Phone holder's outer shell on a drone's remote: a flush lid when shut, a phone rest when opened 120°. Datum: remote's centre x=y=0, y to the rear, z from its underside; mm.

1. Case: channel 38.3 wide, floor z=19.5, open from y=23 to 33.9 where this part's rear edge swings through; top face z=30, rear edge y=36.25 with a 5 mm bevel.
2. Two friction hinges on the axis y=29, z=25.3: 2.5 mm shafts, knurled to 2.7, from x=±12.5 outward; 0.1 N m each.
3. Stop in the case, 19 wide, with a face 5.3 to 8.1 from the axis for the open holder's lower edge.
4. Sliding jaw: tongue 18 x 1.3, underside z=24.3, leaves at y=-30.4. Its 4.3 mm spring, centred on z=26.4, pushes on this part at y=-26.8 with up to 6.3 N.
5. Back plate: four 1.4 mm screws at (±14.6,-25) and (±14.6,20.3), seats at z=25.3.

Phone: 170 g, its centre up to 49 mm from the hinge axis. 100,000 a year.

Shut, this is part of the remote's face, so its top lies at z = 30 and its rear edge repeats the case's bevel. It is an ABS tray with 1.3 mm walls, open below, where the jaw, spring and back plate go in.

The hinges load it most. Each knurled shaft is pressed into a 2.47 mm hole in a knuckle, 7.5 mm wide and 5.1 long, so that it can't slip. Those holes lie across the mould's draw and take the tool's two slides. Left solid, the knuckle would be 3.5 mm thick over each hole against walls of 1.3, and the remote's face would sink there. So a slot lies over each hole, as deep as the hole, from y=27.8 to 30.4 and z=27.6 to 28.7; the same slides core it. It leaves 1.3 mm under the face and 1.1 over the hole, as much as the hole has in front of it. A 170 g phone centred 49 mm from the axis needs 0.082 N m, and the two shafts hold 0.2.

The front wall has an 18.4 mm mouth for the jaw's tongue, with a guide rib on either side. These ribs reach down to z=24.3, the tongue's underside, and so guide it over its full 1.3 mm; ribs that ended at z=25.5 would overlap it by only 0.1 mm, too little to guide it. A small post just behind the mouth takes the spring's end. Four bosses come down from the roof for the back plate's screws.

CAD program (FreeCAD, mm):

```python
"""Holder panel."""

import math
import FreeCAD as App
import Part
from FreeCAD import Vector

FIT = 0.2  # running play between mouldings
SMALL_BOSS_D = 3.2
SMALL_PILOT_D = 1.1
CASE_L = 72.5
CASE_H = 30
CASE_BEVEL = 5
HOLDER_W, HOLDER_Z, HOLDER_FRONT = 38, 23, -30.4
HOLDER_WALL = 1.3
HOLDER_PIVOT = (29, 25.3)
HOLDER_PIN_D = 2.5
HOLDER_PIN_X = 12.5
KNUCKLE_W, KNUCKLE_L = 7.5, 5.1  # in the panel, round each shaft
STOP_Z = HOLDER_Z - 0.6
HOLDER_SCREWS = [(x, y) for y in (-25, 20.3) for x in (-14.6, 14.6)]
JAW_W = 18
JAW_Z = 24.3
SPRING_D = 4.3
SPRING_FROM = -26.8


def tan(degrees):
    return math.tan(math.radians(degrees))


def pair(*places):
    """Each place on the left side and on the right."""
    return [(side * p[0], *p[1:]) for p in places for side in (1, -1)]


def boss(places, d, z0, z1, draft=0.5):
    """Round bosses or holes, d across at z0, that widen toward z1."""
    height = abs(z1 - z0)
    wide = d + 2 * height * tan(draft)
    r_low, r_high = (d / 2, wide / 2) if z1 > z0 else (wide / 2, d / 2)
    shapes = []
    for x, y in places:
        base = Vector(x, y, min(z0, z1))
        if draft:
            shapes.append(Part.makeCone(r_low, r_high, height, base))
        else:
            shapes.append(Part.makeCylinder(d / 2, height, base))
    return shapes


def pad(places, w, l, z0, z1, draft=0.5):
    """Ribs, pads or pockets, w by l at z0, that widen toward z1."""
    more = abs(z1 - z0) * tan(draft)
    (low, a), (high, b) = sorted([(z0, 0), (z1, more)])
    # a wedge tapers along y, so stand it up
    wedge = Part.makeWedge(
        -w / 2 - a, low, -l / 2 - a, -l / 2 - b, -w / 2 - b,
        w / 2 + a, high, l / 2 + a, l / 2 + b, w / 2 + b,
    )
    wedge.rotate(Vector(0, 0, 0), Vector(1, 0, 0), 90)
    return [wedge.translated(Vector(x, y, 0)) for x, y in places]


def across(corners, width, x=0):
    """A side view (y, z), extruded evenly across."""
    points = [Vector(x - width / 2, y, z) for y, z in corners]
    outline = Part.makePolygon(points + points[:1])
    return Part.Face(outline).extrude(Vector(width, 0, 0))


def rod(start, way, d, length):
    return Part.makeCylinder(d / 2, length, Vector(*start), Vector(*way))


def holder_form(inset=0):
    """The holder panel's outside, or the room under it."""
    back, low = CASE_L / 2 - 0.3, HOLDER_Z - bool(inset)
    chine = back - (CASE_BEVEL - 0.1) + CASE_H - inset * math.sqrt(2)
    form = pad([(0, (HOLDER_FRONT + back) / 2)], HOLDER_W - 0.15 - 2 * inset, back - HOLDER_FRONT - 0.15 - 2 * inset, CASE_H - inset, low)[0]
    return form.cut(across([(chine - 35, 35), (45, 35), (45, chine - 45)], 50))


def jaw_mouth():
    return pad([(0, HOLDER_FRONT)], JAW_W + 2 * FIT, 4, CASE_H - HOLDER_WALL, HOLDER_Z - 1)[0]


y, z = HOLDER_PIVOT
seat = JAW_Z + 1

room = holder_form(HOLDER_WALL)
kept = boss(HOLDER_SCREWS, SMALL_BOSS_D, seat, CASE_H)
kept += pad([(0, SPRING_FROM - 0.8)], SPRING_D - 0.2, 1.5, JAW_Z + 0.1, CASE_H)
kept += pad(pair((JAW_W / 2 + FIT + 0.6, -27.5)), 1.1, 4.6, JAW_Z, CASE_H)  # guide the jaw's tongue over its full thickness
for shape in kept:
    room = room.cut(shape)

panel = holder_form().cut(room)
panel = panel.cut(jaw_mouth())
for hole in boss(HOLDER_SCREWS, SMALL_PILOT_D, CASE_H - 1, JAW_Z, 0):
    panel = panel.cut(hole)
for knuckle in pad(pair(((HOLDER_W - KNUCKLE_W) / 2 - 0.15, y + 0.2)), KNUCKLE_W, KNUCKLE_L, STOP_Z, CASE_H - HOLDER_WALL + 0.1):
    panel = panel.fuse(knuckle)
panel = panel.removeSplitter()
for side in (1, -1):
    panel = panel.cut(rod((side * HOLDER_PIN_X, y, z), (side, 0, 0), HOLDER_PIN_D - 0.03, 8))
    # a slot over the hole, cored by the same slide, keeps the face from sinking
    panel = panel.cut(across([(y - 1.2, z + 2.3), (y + 1.4, z + 2.3), (y + 1.4, CASE_H - HOLDER_WALL), (y - 1.2, CASE_H - HOLDER_WALL)], 8, side * (HOLDER_PIN_X + 4)))

result = panel.removeSplitter()
Part.show(result)
```
